Needed: the front wall of a service robot's base, which also forms the floor and back of the slot that its lidar looks out of. 300 a year.

Datum: middle of the wall's lower edge, on its outer face; z up, x back.
- It closes the space between two steel side walls whose inner faces are at ±178.5.
- Lidar: axis at x 70, 76 mm across, scan plane at z 199. It rises through a sealing grommet that needs an 86 mm hole. It must see at least 230 degrees.
- The slot's roof is at z 222 and ends at x 220. A converter starts at x 227. Cables and screw heads below the slot reach z 168.
- A battery 210 wide, from z 5.5 to 139.5, slides out forwards.
- Its door is held by M4 screws at ±120, z 14 and 144, with its inside 4 mm ahead of this wall's inner face.
- Two M18 rangers at ±160, z 92.
- Disinfectant may run down it.

One sheet can be front, slot floor and slot back, which leaves no seam between them. I bend it from 1.5 mm DC01 steel, which welds to the steel side walls, and powder coat it with them.

The front rises to z 172, which puts the floor's underside at 170.5, just over the cables. The floor runs back 220 mm, to the end of the roof and 5.5 mm short of the converter. The back wall then stands 150 mm behind the lidar, whose blind sector is about 100 degrees, so it sees 260. That wall goes 10 mm past the roof, for the weld.

The doorway is 216 wide and 155 high, which leaves the battery 3 mm at each side. The 17 mm strip above it is stiffened by the fold into the slot's floor. Clinch standoffs in 7.1 mm holes hold the door off the wall.

The model, in build123d:

```python
"""Base front. The front, and the floor and back of the lidar's slot.

Drawn about the ground under the middle of the robot's base, with z up and x back; the brief's datum is at x -260, z 108 here.
"""

import math
from build123d import *

SHEET = 1.5
BEND_R = 2  # inside radius of all brake bends up to 2 mm
HATCH_STANDOFF = (7.1, 4)
HALF = 180  # half the width of the base
INNER = HALF - SHEET
FRONT = -260
SKIRT_Z = 108
SLOT_X, SLOT_Z0, SLOT_Z1 = -40, 280, 330
SONARS = [(-160, 200), (160, 200)]
DOORWAY_HALF = 108
DOORWAY_TOP = 263
DOOR_HOLES = [(y, z) for y in (-120, 120) for z in (122, 252)]
LIDAR_X = -190
LIDAR_WAY = 86


def outline(points, radii=0):
    """A polygon whose corners are rounded by radii (one for all, or one each)."""
    corners = [Vector(p) for p in points]
    radii = radii if isinstance(radii, (list, tuple)) else [radii] * len(corners)
    runs = []
    for before, corner, after, r in zip(corners[-1:] + corners, corners, corners[1:] + corners[:1], radii):
        a, b = (before - corner).normalized(), (after - corner).normalized()
        half = math.radians(a.get_angle(b)) / 2
        back = r / math.tan(half)
        runs.append((corner + a * back, corner + (a + b).normalized() * (r / math.sin(half) - r), corner + b * back, r))
    edges = []
    for (start, middle, end, r), following in zip(runs, runs[1:] + runs[:1]):
        if r:
            edges.append(Edge.make_three_point_arc(start, middle, end))
        if (following[0] - end).length > 1e-6:
            edges.append(Edge.make_line(end, following[0]))
    face = Face(Wire(edges))
    return face if face.normal_at().Z > 0 else -face


def folded(points, t, radii=BEND_R):
    """The section of a bent sheet: points are the sharp corners of one face, the metal lies to their left, radii are inside."""
    path = [Vector(p) for p in points]
    radii = radii if isinstance(radii, (list, tuple)) else [radii] * (len(path) - 2)
    ways = [(b - a).normalized() for a, b in zip(path, path[1:])]
    lefts = [Vector(-w.Y, w.X) for w in ways]
    other = [p + (a + b) * (t / (1 + a.dot(b))) for p, a, b in zip(path, lefts[:1] + lefts, lefts + lefts[-1:])]
    turns_left = [a.cross(b).Z > 0 for a, b in zip(ways, ways[1:])]
    near = [0, *(r + t * left for r, left in zip(radii, turns_left)), 0]
    far = [0, *(r + t * (not left) for r, left in zip(radii, turns_left)), 0]
    return outline(path + other[::-1], near + far[::-1])


def window(u0, u1, v0, v1, radii=0):
    return outline([(u0, v0), (u1, v0), (u1, v1), (u0, v1)], radii)


def level(z):
    return Plane.XY.offset(z)


def across(x):
    return Plane.YZ.offset(x)


def holes(plane, points, d, depth=5):
    with Locations(plane), Locations(*points):
        Hole(d / 2, depth)


with BuildPart() as shell:
    extrude(Plane.XZ * folded([(SLOT_X, SLOT_Z1 + 10), (SLOT_X, SLOT_Z0), (FRONT, SLOT_Z0), (FRONT, SKIRT_Z)], SHEET), INNER, both=True)
    holes(level(SLOT_Z0), [(LIDAR_X, 0)], LIDAR_WAY)  # for the lidar's sealing grommet
    holes(across(FRONT), SONARS, 18.4)  # M18 rangers
    extrude(across(FRONT) * window(-DOORWAY_HALF, DOORWAY_HALF, SKIRT_Z - 5, DOORWAY_TOP, [0, 0, 4, 4]), SHEET, mode=Mode.SUBTRACT)
    holes(across(FRONT), DOOR_HOLES, HATCH_STANDOFF[0])

result = shell.part
```
